The closing lever of a heat press turns on this pin, 77° forward and back at every pressing, about 250,000 times in five years. The lever is a square tube 40 mm wide with 3 mm walls. It sits between two fixed 5 mm cheek plates with 0.4 mm of play on each side, so the stack is 50.8 mm over its outer faces. All the bores are 10 mm. At full pressure the lever pushes on the pin with 5 kN, square to its axis. The joint is greased, works in a dry room and must come apart for service with hand tools. The press sells 2,000 a year, with one such pin in each.

Strength comes first. In double shear, 5 kN on a 9.92 mm pin is 32 MPa. Bending is the harder case: 2.5 kN a side, acting over the 4.4 mm between the middles of tube wall and cheek, gives about 115 MPa. C45 steel carries that easily. The diameter leaves 0.08 mm in the bores for grease.

The pin is turned from bar, 63 mm long. Each end has a groove 8 mm in diameter and 1.1 mm wide for a standard spring clip, which bears on a 2 mm washer. The grooves leave 0.5 mm of float on each side, so the clips never pinch the cheeks. A plain pin with two clips also pulls out either way, where a headed one would need room on one side.

Beyond each groove 2.5 mm of metal backs the clip, and 0.6 mm chamfers lead the pin through four bores in line.

CAD program (OpenSCAD, mm):

```openscad
// Pivot pin.

$fn = 96;

PLATE = 5;
PLAY = 0.4;
PIN_D = 9.92;
PIN_END = 2.5;
PIN_CHAMFER = 0.6;
PIN_FLOAT = 0.5;
CLIP_D = 8;
GROOVE_W = 1.1;
WASHER_T = 2;
TUBE_W = 40;

eps = 0.01;

function groove_at(span) = span / 2 + WASHER_T + PIN_FLOAT;

span = TUBE_W + 2 * (PLAY + PLATE);
half_length = groove_at(span) + GROOVE_W + PIN_END;

module ring(outside, bore, length) {
    difference() {
        cylinder(d = outside, h = length);
        translate([0, 0, -eps])
            cylinder(d = bore, h = length + 2 * eps);
    }
}

module groove() {
    ring(2 * PIN_D, CLIP_D, GROOVE_W);
}

module chamfered_pin() {
    r = PIN_D / 2;
    rotate_extrude()
        polygon([
            [0, -half_length],
            [r - PIN_CHAMFER, -half_length],
            [r, -half_length + PIN_CHAMFER],
            [r, half_length - PIN_CHAMFER],
            [r - PIN_CHAMFER, half_length],
            [0, half_length]
        ]);
}

difference() {
    chamfered_pin();
    translate([0, 0, groove_at(span)])
        groove();
    translate([0, 0, -groove_at(span) - GROOVE_W])
        groove();
}
```
